The turning platform of a robot vacuum's laser scanner runs at 300 rpm with 3 mN m. Heights count from the lower face of its bearing, which is 37 mm in diameter and 7 high; the rotor carries the outer ring. A fixed plate lies at −1. Its spigot, 24.9 mm across, holds the inner ring and ends at 6.8; in it stands a fixed coil of 16 mm bore, which ends at 6. A round belt of 1.8 mm runs at height 3, on a 56 mm drum. A hood with a 56.1 mm bore fits over the drum from 4.4 up. A reflective sensor at radius 24, its top at −0.6, must read the angle in steps of 24° and find a zero. A coil of 10 mm bore and 15 mm outside hangs on the axis from 1 to 7.5, with a clear light path through it. The 16 g range finder's board rests at 14.5 on two 2.2 mm screws at (±15, 12). Guard posts begin at radius 31. Yearly need: 100,000.

Drum, bearing seat, angle marks and platform must all share one axis, so I mould them as a single piece. ABS is stiff enough for a 16 g load.

Two skirts hang from a 2 mm deck. The inner one takes the bearing in a 37.1 mm seat, which leaves room for adhesive; only 2.8 mm of its length is held to size. The outer one is the drum. A flange that stands out by 1.8 mm keeps the belt from slipping down, and the hood's edge closes the groove above. This avoids an undercut.

Between the skirts hang 14 vanes on 15 places. The empty place marks zero, and the vanes pass 1.1 mm above the sensor. A central tube with a 6 mm passage carries the coil and lets the light through, beside a slot for the coil's leads. Two bosses 5 mm high take the board's screws.

CAD program (build123d, mm):

```python
"""Laser rotor. Heights count from the floor under the robot: the bearing's lower face, the brief's zero, lies at z = 66."""

from math import acos, atan2, cos, degrees, dist, radians, sin
from build123d import *

DRAFT = 0.6
WALL = 2.0
LAND = 2.8
SIDES = (1, -1)
BIG = dict(d=2.9, head=5.5, high=2.4, pilot=2.3, clear=3.3, boss=5.8)  # ISO 7049 ST2.9
SMALL = dict(d=2.2, head=4.0, high=1.8, pilot=1.75, clear=2.5, boss=4.6)  # ISO 7049 ST2.2
LASER_Z = 63.0
DRUM_R = 28.0
CORD_Z = 69.0
HEAD_Z = 75.5
VANES = 15


def polar(r, angle, about=(0, 0)):
    return (about[0] + r * cos(radians(angle)), about[1] + r * sin(radians(angle)))


def oblong(w, h, r=0, at=(0, 0)):
    with BuildSketch(mode=Mode.PRIVATE) as s:
        with Locations(at):
            RectangleRounded(w, h, r) if r else Rectangle(w, h)
    return s.face()


def rect(x0, x1, y0, y1, r=0):
    return oblong(abs(x1 - x0), abs(y1 - y0), r, ((x0 + x1) / 2, (y0 + y1) / 2))


def disc(d, at=(0, 0), bore=0):
    with BuildSketch(mode=Mode.PRIVATE) as s:
        with Locations(at):
            Circle(d / 2)
            if bore:
                Circle(bore / 2, mode=Mode.SUBTRACT)
    return s.face()


def discs(d, points, bore=0):
    return [disc(d, at, bore) for at in points]


def outline(*points):
    """A closed figure through the points; (x, y, r) rounds that corner."""
    with BuildSketch(mode=Mode.PRIVATE) as s:
        corners = [p[:2] for p in points]
        if sum(a[0] * b[1] - a[1] * b[0] for a, b in zip(corners, corners[1:] + corners[:1])) < 0:
            corners.reverse()
        Polygon(*corners, align=None)
        for x, y, r in (p for p in points if len(p) > 2):
            fillet(s.vertices().sort_by_distance((x, y, 0))[0], r)
    return s.face()


def link(a, ra, b, rb=None):
    """Two circles and their tangents: a slot, if they are alike."""
    rb = rb or ra
    way, spread = degrees(atan2(b[1] - a[1], b[0] - a[0])), degrees(acos((ra - rb) / dist(a, b)))
    with BuildSketch(mode=Mode.PRIVATE) as s:
        with BuildLine():
            ThreePointArc(polar(ra, way + spread, a), polar(ra, way + 180, a), polar(ra, way - spread, a))
            Line(polar(ra, way - spread, a), polar(rb, way - spread, b))
            ThreePointArc(polar(rb, way - spread, b), polar(rb, way, b), polar(rb, way + spread, b))
            Line(polar(rb, way + spread, b), polar(ra, way + spread, a))
        make_face()
    return s.face()


def pill(w, h, at=(0, 0)):
    dx, dy = max(w - h, 0) / 2, max(h - w, 0) / 2
    return link((at[0] - dx, at[1] - dy), min(w, h) / 2, (at[0] + dx, at[1] + dy))


def pad(sketches, start, end, along="z", draft=DRAFT, mode=Mode.ADD):
    """Extrudes from start to end, narrowing by the draft. The sketch lies in x, y (along z), y, z (along x) or x, z (along y)."""
    plane, sign = {"z": (Plane.XY, 1), "x": (Plane.YZ, 1), "y": (Plane.XZ, -1)}[along]
    base, solids = plane.offset(sign * start), []
    way = base.z_dir * sign * (end - start)
    for face in [f for s in (sketches if isinstance(sketches, list) else [sketches]) for f in s.faces()]:
        solid = Solid.extrude(base * face, way)
        if draft:
            walls = [f for f in solid.faces() if abs(f.normal_at().dot(base.z_dir)) < 0.5]
            solid = solid.draft(walls, Plane(base.origin, z_dir=way), draft)
        solids.append(solid)
    add(solids, mode=mode)


def pocket(sketches, mouth, floor, along="z", draft=DRAFT):
    pad(sketches, mouth, floor, along, draft, Mode.SUBTRACT)


def hole(sketches, start, end, along="z"):
    pad(sketches, start, end, along, 0, Mode.SUBTRACT)


def spin(*points, mode=Mode.ADD, seam=90, arc=360):
    """Revolves a figure of (radius, height) about z."""
    revolve(Rot(0, 0, seam) * (Plane.XZ * outline(*points)), Axis.Z, arc, mode=mode)


def bosses(points, root, top, screw=BIG, along="z", floor=None):
    """Screw bosses, their pilots cored down to the wall and led in by a chamfer."""
    way = 1 if top > root else -1
    pad(discs(screw["boss"], points), top, root - way * 0.5, along, -DRAFT)
    pocket(discs(screw["pilot"] + 0.06, points), top, root if floor is None else floor, along)
    pocket(discs(screw["pilot"] + 0.6, points), top, top - way * 0.29, along, 45)


LASER_BEARING_Z = LASER_Z + 3
FINDER_SCREWS, FINDER_Z, COIL_LEAD_Y = [(s * 15, 12) for s in SIDES], HEAD_Z + 5, 6.6

low, under = LASER_BEARING_Z, HEAD_Z - WALL
with BuildPart() as p:
    spin((3.15, low + 1), (4.89, low + 1), (5, under), (17.1, under), (17.2, low + 7), (18.55, low + 7), (18.55, low + 7 - LAND), (18.63, low + 0.4), (18.9, low), (20.4, low), (20.55, under),
         (DRUM_R - 1.95, under), (DRUM_R - 1.8, low), (DRUM_R + 1.8, low), (DRUM_R + 1.75, CORD_Z - 1.8), (DRUM_R + 0.015, CORD_Z - 1), (DRUM_R - 0.09, HEAD_Z - 0.5),
         (DRUM_R - 0.5, HEAD_Z), (3, HEAD_Z), seam=12)
    # Vanes that the angle sensor counts. The first is left out: that gap marks the head's zero
    pad([Rot(0, 0, 360 * k / VANES) * rect(20, DRUM_R - 1.2, -0.6, 0.6) for k in range(1, VANES)], under, low + 0.5)
    bosses(FINDER_SCREWS, HEAD_Z, FINDER_Z, SMALL, floor=HEAD_Z - 1)
    hole(pill(4, 2, (0, COIL_LEAD_Y)), under, HEAD_Z)

result = p.part
```
